- Holds a scrubber's electronics and suction blower upright ahead of its tank, and supports the control strip above.
- Datum: centre line, top of the chassis plate, tank's front wall. Left is positive.
- Chassis: M5 threads at -36 and +12, 39 ahead. Round them stand a 40 mm square fan at -92, 51 ahead; the blower's 28 mm exhaust hose at +104, 41 ahead; screw heads at ±66, 39 ahead; and two cable grommets, 37.4 across, at ±36, 69 ahead.
- Tank: top 281 high.
- Control strip: underside 296 high. Its rear ledge, underside 288 high, takes M4 screws at ±100, 28 behind the datum. The stop button's dish, at -87 and 25 ahead, reaches down to 283.
- Side ties to the frame: M4, 181 high, 16 ahead.
- Blower: 0.56 kg, axis at +66, 225 high, three M4 on a 72 mm circle. Its 48 mm neck ends 8.5 ahead of the tank. A soft seal on the neck, 52 across and 12 thick, reaches back to the tank and is squeezed by 3.5 mm at assembly.
- Two boards, 130 × 88 and 130 × 66, with M3 holes 4.5 in from their edges; two cases, 80 × 86 and 50 × 124, each with two M4 threads on its upright centre line, 6 in from top and bottom; all face forward.
- Load: a 200 N blow on the stop button.
- Room: 130 either side, 80 ahead. Dry. 1,500 a year.

An upright sheet 3 mm ahead of the tank gives every unit a place on one face, so the electronics can be fitted and wired on the bench. It is 2 mm 5052 aluminium, about 0.5 kg where steel would weigh 1.5 kg, and it needs no paint in a dry bay.

Four flanges stiffen it. The foot turns forward to the chassis, the top turns back under the control strip's ledge, and both sides turn forward by 22 mm. The side flanges run up to 296 mm, right under the strip, and hold it up when the stop button is struck. How they stand 200 N is to be tested.

The foot's screw holes are slots 9 mm long, since the whole carrier is pushed back on to the blower's seal before it is tightened. The top flange is notched round the stop button's dish. A 56 mm hole passes the blower's seal, with 2 mm to spare all round.

CAD program (FreeCAD, mm):

```python
"""Board carrier, placed as in the robot: z = 0 is the floor, the chassis plate's top is at z = 153 and the tank's front wall at y = -112. Ahead is -y, left is +x."""

import math
import FreeCAD as App
import Part
from FreeCAD import Vector

WALL = 3  # moulded covers
TOP = 452
SEAM_LOW = 156
STOP_X = -87
STRIP_SCREWS = [(s * 100, -84) for s in (-1, 1)]
SHEET, BEND_R = 2, 2
PLATE_TOP = SEAM_LOW - WALL
CARRIER_Y, CARRIER_HALF, CARRIER_TOP = -115, 124, 441
CARRIER_FLANGE = 22
STAY_Z = 334
PROP_FRONT, PROP_REAR, PROP_FOOT, PROP_KNEE = -155, -121, 400, 430  # the carrier's side flanges rise under the control strip, and take a blow on the stop button
STAY_FRONT_SCREW = (CARRIER_Y - 13, STAY_Z)
CARRIER_SCREWS = [(x, -151) for x in (-36, 12)]
POWER_BOARD, CONTROL_BOARD = (-45, 214, 130, 88), (-45, 297, 130, 66)  # centre x, z, width, height
BOARD_EDGE = 4.5
COMPUTER, WHEEL_DRIVE = (-24, 381, 80, 86), (55, 240, 50, 124)
BLOWER_X = 66
BLOWER_Z = 378
BLOWER_PCD = 72
Z = Vector(0, 0, 1)
SIDES = (-1, 1)


def polar(radius, degrees, centre=(0, 0)):
    return centre[0] + radius * math.cos(math.radians(degrees)), centre[1] + radius * math.sin(math.radians(degrees))


def at_x(x):
    """Sketch plane with coordinates (y, z), looking along +x."""
    return App.Placement(Vector(x, 0, 0), App.Rotation(Vector(1, 1, 1), 120))


def at_y(y):
    """Sketch plane with coordinates (x, z), looking along -y."""
    return App.Placement(Vector(0, y, 0), App.Rotation(Vector(1, 0, 0), 90))


def at_z(z):
    return App.Placement(Vector(0, 0, z), App.Rotation())


def outline(points):
    """A face through corners (u, v), or (u, v, radius) where the corner is rounded."""
    corners = []
    for k, p in enumerate(points):
        here = Vector(p[0], p[1], 0)
        a, b = [(Vector(q[0], q[1], 0) - here).normalize() for q in (points[k - 1], points[(k + 1) % len(points)])]
        if len(p) > 2 and p[2] > 0:
            half = a.getAngle(b) / 2
            leg = p[2] / math.tan(half)
            corners.append((here + a * leg, here + (a + b).normalize() * (p[2] / math.sin(half) - p[2]), here + b * leg))
        else:
            corners.append((here,))
    edges = []
    for corner, after in zip(corners, corners[1:] + corners[:1]):
        if len(corner) == 3:
            edges.append(Part.Arc(*corner).toShape())
        if (after[0] - corner[-1]).Length > 1e-6:
            edges.append(Part.LineSegment(corner[-1], after[0]).toShape())
    return Part.Face(Part.Wire(edges))


def oblong(u0, u1, v0, v1, radius=0):
    return [(u0, v0, radius), (u1, v0, radius), (u1, v1, radius), (u0, v1, radius)]


def prism(points, plane, depth):
    """Extrudes an outline along the plane's normal."""
    solid = outline(points).extrude(Z * depth)
    solid.Placement = plane
    return solid


def strip(path, plane, width, t=SHEET, radius=BEND_R):
    """Bent sheet along a path, its thickness to the left of it, and width along the plane's normal."""
    points = [Vector(p[0], p[1], 0) for p in path]
    ways = [(b - a).normalize() for a, b in zip(points, points[1:])]
    near, far = [], []
    for k, p in enumerate(points):
        a, b = ways[max(k - 1, 0)], ways[min(k, len(ways) - 1)]
        turn = a.cross(b).z
        q = p + Z.cross(a + b) * (t / (1 + a.dot(b)))
        radii = (0, 0) if abs(turn) < 1e-6 else (radius + t, radius) if turn > 0 else (radius, radius + t)
        near.append((p.x, p.y, radii[0]))
        far.append((q.x, q.y, radii[1]))
    return prism(near + far[::-1], plane, width)


def holes(points, plane, d, depth):
    way = plane.Rotation.multVec(Z)
    return [Part.makeCylinder(d / 2, depth, plane.multVec(Vector(u, v, 0)), way) for u, v in points]


def grid(u, v, across, high):
    return [(u + a * across / 2, v + b * high / 2) for a in SIDES for b in SIDES]


def ring_of(count, radius, start=0, centre=(0, 0)):
    return [polar(radius, start + 360 * k / count, centre) for k in range(count)]


CLEAR = {3: 3.4, 4: 4.5, 5: 5.5, 6: 6.6, 8: 8.4}  # clearance holes
CLINCH = {3: 4.2, 4: 5.4, 5: 6.4}  # holes for self-clinching nuts and standoffs


def board_holes(board):
    return grid(board[0], board[1], board[2] - 2 * BOARD_EDGE, board[3] - 2 * BOARD_EDGE)


STANDOFFS = board_holes(POWER_BOARD) + board_holes(CONTROL_BOARD)
CASE_SCREWS = [(x, z + s * (high / 2 - 6)) for x, z, _, high in (COMPUTER, WHEEL_DRIVE) for s in SIDES]
BUFFERS = ring_of(3, BLOWER_PCD / 2, 90, (BLOWER_X, BLOWER_Z))

flat = CARRIER_HALF - SHEET - BEND_R
carrier = strip([(-159, PLATE_TOP), (CARRIER_Y, PLATE_TOP), (CARRIER_Y, CARRIER_TOP - SHEET), (-76, CARRIER_TOP - SHEET)], at_x(-flat), 2 * flat)
sheets = [strip([(CARRIER_HALF, CARRIER_Y - CARRIER_FLANGE), (CARRIER_HALF, CARRIER_Y), (-CARRIER_HALF, CARRIER_Y), (-CARRIER_HALF, CARRIER_Y - CARRIER_FLANGE)], at_z(PLATE_TOP + 14), 255)]
cuts = []
for s in SIDES:
    sheets.append(prism([(PROP_REAR, PROP_FOOT), (CARRIER_Y - CARRIER_FLANGE, PROP_FOOT), (PROP_FRONT, PROP_KNEE, 5), (PROP_FRONT, TOP - WALL, 2), (PROP_REAR, TOP - WALL, 2)], at_x(s * CARRIER_HALF), -s * SHEET))
    cuts.append(prism(oblong(s * 54, s * 140, 140, PLATE_TOP + 10, 2), at_y(CARRIER_Y + 1), 50))
cuts.append(Part.makeBox(44, 15, 15, Vector(STOP_X - 22, CARRIER_Y - 5, CARRIER_TOP - 14)))  # clears the stop button's dish
for x, y in CARRIER_SCREWS:  # slots: the carrier is pushed home on the blower's gasket
    cuts.append(prism(oblong(x - CLEAR[5] / 2, x + CLEAR[5] / 2, y - 4.5, y + 4.5, 2.5), at_z(PLATE_TOP), SHEET))
cuts += holes(STRIP_SCREWS, at_z(CARRIER_TOP - SHEET), CLINCH[4], SHEET)
cuts += holes([STAY_FRONT_SCREW], at_x(-CARRIER_HALF), CLINCH[4], 2 * CARRIER_HALF)
for points, d in ((STANDOFFS, CLINCH[3]), (CASE_SCREWS + BUFFERS, CLEAR[4]), ([(BLOWER_X, BLOWER_Z)], 56)):
    cuts += holes(points, at_y(CARRIER_Y), d, SHEET)

carrier = carrier.multiFuse(sheets).removeSplitter()
result = carrier.cut(cuts).removeSplitter()
Part.show(result)
```
